Four of these uprights carry the side beams of a gantry robot, with a heavy bridge running on top.

- Datum: the lower end, welded to a foot plate. A head plate is welded on 1,831 mm above it.
- A tie beam joins the two posts of a side frame. Its flange has four M10 screws, 72 mm apart across and 140 mm apart in height, centred 1,370 mm up.
- Under the flange lies a welded pad, 116 mm wide, 180 mm high and 8 mm thick, which needs a flat face.
- The same post must serve front and rear, left and right. One of them carries a cable connector on the face opposite the tie.
- Room: 160 mm square.
- Load: 6 kN down, and 1,940 N sideways at 1,980 mm.
- The head should move less than 4 mm under that side load.
- 120 a year.

Stiffness decides the section, not strength. A 140 x 140 x 6 mm square tube bends 2.6 mm at the side load's height, with only 29 MPa at its foot. A 100 x 100 x 4 mm tube would bend over 10 mm.

The corner radius is 12 mm, so each face has 140 − 24 = 116 mm of flat, just what the pad needs.

S235 hollow section is sawn to 1,831 mm. The tie's M10 threads are made in a jig after the pad is welded on, and run through pad and wall together. That gives 14 mm of thread where the 6 mm wall alone would give too little.

Front and rear faces both have the four holes. One post then fits every corner, and the spare set takes the connector where it is needed.

The model, in CadQuery:

```python
"""Post."""

import cadquery as cq

BEAM_TOP = 2000
POST = (140, 140, 6, 12)  # width, height, wall, corner
BEAM = (240, 120, 6, 12)
FOOT_THICK = 20
HEAD_THICK = 17
PAD = (200, 40, 12)  # two strips under the beam at each post
POST_TOP = BEAM_TOP - BEAM[1] - PAD[2] - HEAD_THICK
POST_LENGTH = POST_TOP - FOOT_THICK
TIE_Z = 1390
TIE_SCREWS = (72, 140)

width, height, wall, corner = POST

piece = (
    cq.Workplane("XY")
    .box(width, height, POST_LENGTH, centered=(True, True, False))
    .edges("|Z")
    .fillet(corner)
    .faces("<Z or >Z")
    .shell(-wall)
)

front = cq.Workplane("XZ", origin=(0, -height / 2, TIE_Z - FOOT_THICK))
result = piece.copyWorkplane(front).rarray(*TIE_SCREWS, 2, 2).hole(10)
```
